- Undercarriage frame of a hand-pushed toy crawler crane. It carries the turning upper body and two rubber tracks. 50,000 a year.
- Datum: slewing axis, and z up from 10 mm below the wheel axles.
- Four track wheels at x ±37, y ±26.5, z 10. Each is 4.8 mm wide, 8.7 mm in radius, and turns on a 2 mm steel pin.
- Belts 13 mm wide, centred on the wheels. Their inside has to be held up at z 21.8 in the middle and 20.9 at x ±20. Guide horns 1.6 mm wide and 1.8 mm high run along the inside.
- The upper body's flat underside turns at z 26.5. Its 8 mm post reaches down to z 21.5, where a 12 mm washer and a screw are fitted from below. End play is 0.1 mm.
- Load: the toy weighs 365 g, with 50 g hanging up to 271 mm from the axis (133 N·mm), in any direction.
- Indoor floors, rough play.

One piece keeps four wheel axes and the swivel in line, so I mould the whole frame in ABS, open downward for a single core, with a slide each side for the pin holes.

The body turns on a raised ring 27.4 mm across, relieved in the middle so that only the outer 2.4 mm or so bears. The centre boss ends at z 21.6, which leaves the 0.1 mm over the washer. Three 1.3 mm ribs cross the ring and brace the boss.

Each track frame is a channel with cheeks about 1.7 mm thick at the wheel pins. A rib inside each cheek stands 0.2 to 0.35 mm from the wheel and takes side thrust, so the wheel never rubs on the cheek itself. The pins press into 2 mm holes.

Three fixed half-round carriers hold each belt up. Each is split by a 3.2 mm gap for the horns. Dummy road rollers on the outer face stay clear of the belt's lower run.

The part in CadQuery (millimetres):

```python
"""Chassis."""

from math import radians, tan
import cadquery as cq

DRAFT = 1
WALL = 1.5
PIN = 2
GAUGE, WHEEL_X, WHEEL_Z = 26.5, 37, 10
BELT_TOP = 21
HORN_W = 1.6
STRETCH = 0.8
WHEEL_W = 4.8
THRUST_W, THRUST_GAP = 4, 0.2  # a rib inside each cheek takes the hub, and keeps the gate on the wheel's rim 0.6 clear
FRAME_IN, FRAME_FACE, FRAME_OUT, CHEEK = 21.5, 30.9, 31.5, 1.8
FRAME_END, FRAME_TOP, ROLLER_Z = 41.6, 15.5, 8
ROLLERS, CARRIERS = [side * x for side in (-1, 1) for x in (9, 15, 21, 27)], [-20, 0, 20]
CENTRE_HALF, CENTRE_Z0, CENTRE_Z1, RING = 19.3, 9.5, 22.5, 27.5
POST = 8
POST_L = 5
END_PLAY = 0.1
RIB = 1.3
WASHER = (12, 4.3, 1)
DECK_Z = 26.5


def cross(x, z, y0, y1, d):
    """A round bar or hole along y."""
    return cq.Workplane("XZ", origin=(x, y0, z)).circle(d / 2).extrude(y0 - y1)


def post(x, y, z0, z1, d, angle=DRAFT):
    """A drafted boss or core pin, d across at z0."""
    h = abs(z1 - z0)
    cone = cq.Solid.makeCone(d / 2, d / 2 - h * tan(radians(angle)), h, cq.Vector(x, y, z0), cq.Vector(0, 0, z1 - z0))
    return cq.Workplane(obj=cone)


def block(x0, x1, y0, y1, z0, z1, angle=DRAFT):
    """The plan at z0, narrowing toward z1."""
    plane = cq.Plane(origin=((x0 + x1) / 2, (y0 + y1) / 2, z0), xDir=(1, 0, 0), normal=(0, 0, z1 - z0))
    return cq.Workplane(plane).rect(x1 - x0, y1 - y0).extrude(abs(z1 - z0), taper=angle)


def oblong(x0, x1, z0, z1):
    return [(x0, z0), (x1, z0), (x1, z1), (x0, z1)]


def across(points, y0, y1):
    """A side view (x, z), extruded from y0 to y1."""
    return cq.Workplane("XZ", origin=(0, y0, 0)).polyline(points).close().extrude(y0 - y1)


def lug(x, z, base, foot, y0, y1, d=5):
    """An eye at (x, z) that stands on the level base."""
    stand = [(x - foot, base), (x + foot, base), (x + 0.46 * d, z + 0.19 * d), (x - 0.46 * d, z + 0.19 * d)]
    return across(stand, y0, y1).union(cross(x, z, y0, y1, d))


def centre_room():
    half = CENTRE_HALF - WALL
    return (
        block(-half, half, -half, half, CENTRE_Z0 - 1, CENTRE_Z1 - WALL)
        .union(block(-half, half, -FRAME_IN + 0.3, FRAME_IN - 0.3, CENTRE_Z0 - 1, FRAME_TOP))
        .union(post(0, 0, CENTRE_Z1 - WALL, DECK_Z - WALL - 0.3, RING - 2 * WALL))
    )


cheek = (
    across([(-FRAME_END, FRAME_TOP), (0.05 - FRAME_END, 13), (-39.6, 4.8), (-30.7, 4.8), (-30.5, ROLLER_Z), (30.5, ROLLER_Z), (30.7, 4.8), (39.6, 4.8), (FRAME_END - 0.05, 13), (FRAME_END, FRAME_TOP)], FRAME_IN, FRAME_FACE)
    .union(across([(-5.4, ROLLER_Z), (-5, 4.4), (5, 4.4), (5.4, ROLLER_Z)], FRAME_IN, FRAME_FACE))
    .union(
        cq.Workplane("XZ", origin=(0, FRAME_IN, 0))
        .pushPoints([(x, ROLLER_Z) for x in ROLLERS])
        .circle(2.4)
        .extrude(FRAME_IN - FRAME_FACE)
    )
)
frame = (
    cheek
    .intersect(block(-50, 50, FRAME_IN, FRAME_OUT + 1, FRAME_TOP, 0))
    .cut(block(-50, 50, FRAME_IN + CHEEK - 0.25, FRAME_OUT - CHEEK + 0.25, 0, FRAME_TOP))
)
slot = WHEEL_W / 2 + THRUST_GAP
for y0, y1 in ((FRAME_IN + 1, GAUGE - slot), (GAUGE + slot, FRAME_OUT - 1)):  # thrust ribs
    for x in (-WHEEL_X, WHEEL_X):
        frame = frame.union(block(x - THRUST_W / 2, x + THRUST_W / 2, y0, y1, FRAME_TOP, WHEEL_Z - 3))
frame = frame.union(block(-28.5, 28.5, FRAME_IN, FRAME_FACE, FRAME_TOP, FRAME_TOP + WALL))
for x in (-10.5, 10.5):
    frame = frame.union(block(x - 4, x + 4, FRAME_IN + 0.5, FRAME_FACE - 0.5, FRAME_TOP + 1, 18.7, 10))
for x in CARRIERS:  # fixed rollers that arch the belt, parted for its horns
    z = BELT_TOP + STRETCH - 1.7 - (0.9 if x else 0)
    for y0, y1 in ((FRAME_IN + 0.3, GAUGE - HORN_W), (GAUGE + HORN_W, FRAME_FACE)):
        carrier = lug(x, z, FRAME_TOP + 1, 2, 0, FRAME_OUT, 3.4)
        frame = frame.union(carrier.intersect(block(-50, 50, y0, y1, FRAME_TOP, DECK_Z)))
    frame = frame.union(cross(x, z, FRAME_FACE - 0.2, FRAME_OUT, 2.8))
frame = (
    frame
    .union(across([(0.2 - FRAME_END, FRAME_TOP), (-39.8, 7.6), (-31.5, 7.6), (-29.5, 9.6), (29.5, 9.6), (31.5, 7.6), (39.8, 7.6), (FRAME_END - 0.2, FRAME_TOP)], FRAME_FACE, FRAME_OUT))
    .union(across(oblong(-3.3, 3.3, 5.2, 9.6), FRAME_FACE, FRAME_OUT - 0.2))
)
for x in ROLLERS:
    frame = (
        frame
        .union(cross(x, ROLLER_Z - 0.4, FRAME_FACE, FRAME_OUT - 0.2, 3.2))
        .cut(cross(x, ROLLER_Z - 0.4, FRAME_FACE, FRAME_OUT, 1.3))
    )
for side in (-1, 1):  # track tensioners
    for x0, x1, d in ((18, 26, 2.6), (26, 29, 1.6)):
        bar = cq.Workplane("YZ", origin=(side * x0, FRAME_OUT - 0.3, 13.2)).circle(d / 2).extrude(side * (x1 - x0))
        frame = frame.union(bar.intersect(across(oblong(-50, 50, 0, 20), FRAME_OUT, 40)))
    frame = (
        frame
        .cut(across(oblong(side * 22.5, side * 25, 9.6, 10.7), FRAME_FACE, FRAME_OUT))
        .cut(cross(side * WHEEL_X, WHEEL_Z, FRAME_IN - 1, FRAME_OUT, PIN))
    )

chassis = (
    block(-CENTRE_HALF, CENTRE_HALF, -FRAME_IN - 0.5, FRAME_IN + 0.5, FRAME_TOP, CENTRE_Z0)
    .union(block(-CENTRE_HALF, CENTRE_HALF, -FRAME_IN - 0.5, FRAME_IN + 0.5, FRAME_TOP, FRAME_TOP + WALL))
    .union(block(-CENTRE_HALF, CENTRE_HALF, -CENTRE_HALF, CENTRE_HALF, FRAME_TOP, CENTRE_Z1))
    .union(post(0, 0, CENTRE_Z1, DECK_Z, RING))
    .union(frame)
    .union(frame.mirror("XZ"))
    .cut(centre_room())
    .cut(post(0, 0, DECK_Z, DECK_Z - 0.3, RING - 5))
    .union(post(0, 0, DECK_Z - 1, DECK_Z - POST_L + END_PLAY, WASHER[0]))  # swivel bearing and its ribs
)
rib = block(1 - RING / 2, RING / 2 - 1, -RIB / 2, RIB / 2, DECK_Z - 1, CENTRE_Z1 - 0.6)
for turn in (0, 60, 120):
    chassis = chassis.union(rib.rotate((0, 0, 0), (0, 0, 1), turn))
chassis = chassis.cut(post(0, 0, DECK_Z, CENTRE_Z0, POST + 0.25))

result = chassis
```
